Users set a toilet's flush by moving a foam float along a ball chain. This part is the stop that keeps the float where they put it; one is needed at each end of the float, so 600,000 a year.

What it has to do:
- Sit on any chain link. Links are 0.6 mm wire; the beads are 3.2 mm, with 1.2 mm between them when taut.
- Go on and come off sideways by finger force, without tools, but never fall off in use.
- Stop the float, which is 40 mm in diameter with flat ends and a 4 mm bore, and pushes with 0.24 N.
- Resist sliding along the chain.
- Work in cold chlorinated water for five years.

A disc with a slit can slip between two beads from the side, and the beads then stop it from sliding. I mould it in HDPE, which flexes and stands up to the water, in a flat two-plate tool with the slit along the pull.

The disc is 1 mm thick in the middle, to fit the 1.2 mm between beads, and 23 mm in diameter, which covers the float's 4 mm bore widely and gives fingers a grip. The back is crowned down to a thin, rounded rim.

The slit's mouth flares to 3 mm to find the link. It narrows to 0.45 mm, which a 0.6 mm link must force open, and ends in a 0.7 mm seat, 2 mm past the centre, where the link lies free. I estimate about 8 N to pull it off. The slit's end may take a slight set each time, so repeated resetting needs a test.

The model, in CadQuery:

```python
"""Retainer."""

import math

import cadquery as cq

RETAINER_D, RETAINER_T, FLAT_D, RIM_T, RIM_R = 23, 1, 12, 0.5, 0.5  # flat in the middle, and crowned down to a thin rim
SEAT_X = -2  # the chain lies at the slit's end, just past the centre
SLIT_W, MOUTH_W, MOUTH_DEPTH, MOUTH_R = 0.7, 3, 1.5, 2
SEAT_D, THROAT_X, THROAT_W = 0.7, -0.5, 0.45  # the throat springs over a link and keeps it in the seat

r = RETAINER_D / 2
jaw = [(SEAT_X, SEAT_D / 2), (THROAT_X, THROAT_W / 2), (r - MOUTH_DEPTH, SLIT_W / 2), (r, MOUTH_W / 2)]

# the crown's arc leaves the flat tangentially and aims at (r, RIM_T); the rim's rounding touches it from inside
drop = RETAINER_T - RIM_T
crown_r = ((r - FLAT_D / 2) ** 2 + drop**2) / (2 * drop)
crown_z = RETAINER_T - crown_r
rim_dx = r - RIM_R - FLAT_D / 2
rim_dz = math.sqrt((crown_r - RIM_R) ** 2 - rim_dx**2)
k = crown_r / (crown_r - RIM_R)

retainer = (
    cq.Workplane("XZ")
    .moveTo(0, 0)
    .lineTo(0, RETAINER_T)
    .lineTo(FLAT_D / 2, RETAINER_T)
    .tangentArcPoint((FLAT_D / 2 + k * rim_dx, crown_z + k * rim_dz), relative=False)
    .tangentArcPoint((r, crown_z + rim_dz), relative=False)
    .lineTo(r, 0)
    .close()
    .revolve(360, (0, 0, 0), (0, 1, 0))
)

slit = (
    cq.Workplane("XY")
    .polyline([(x, -y) for x, y in jaw] + jaw[::-1])
    .close()
    .extrude(RETAINER_T)
    .edges("|Z")
    .edges(">>X[-2]")
    .fillet(MOUTH_R)
)
seat = cq.Workplane("XY").center(SEAT_X, 0).circle(SEAT_D / 2).extrude(RETAINER_T)
retainer = retainer.cut(slit).cut(seat)

result = retainer
```
